A drone's radio, 72 g, sits across a pair of supports on a flat deck, and this part is one support; 80 are needed a year. Measured from its middle along its length, M3 screws come down at 45.5 mm either side, through the part and the 2 mm deck into threads below. The radio's own feet take M3 screws from above at 16 mm either side, with nothing reachable underneath to hold a nut. The deck is 102 mm wide. Jolts reach 3 g, in salt air.

At 3 g the radio pulls with about 2 N, shared by two supports, so thread depth settles the section rather than strength. I saw the rail from 8 × 4 mm aluminium flat bar, 100 mm long, which stays inside the deck's edge. The bar's own faces serve as they are, and a jig places the holes.

The outer two holes are 3.4 mm, for clearance. They leave 2.3 mm of metal on each side and 2.8 mm to the bar's ends. The inner two are tapped M3 through the full 4 mm, which gives eight turns and needs no nut. Black anodising keeps the salt off.

The part in CadQuery (millimetres):

```python
"""Rail."""

import cadquery as cq

CLEAR = {2: 2.2, 2.5: 2.7, 3: 3.4}  # clearance holes by thread
RAIL_SCREW_Y = 45.5
RAIL = (8, 100, 4)
RADIO_SCREW_Y = 16


def both_sides(x, y):
    return [(x, y), (x, -y)]


result = (
    cq.Workplane("XY")
    .box(*RAIL, centered=(True, True, False))
    .faces(">Z")
    .workplane(origin=(0, 0, 0))
    .pushPoints(both_sides(0, RAIL_SCREW_Y))
    .hole(CLEAR[3])
    .faces(">Z")
    .workplane(origin=(0, 0, 0))
    .pushPoints(both_sides(0, RADIO_SCREW_Y))
    .hole(3)
)
```
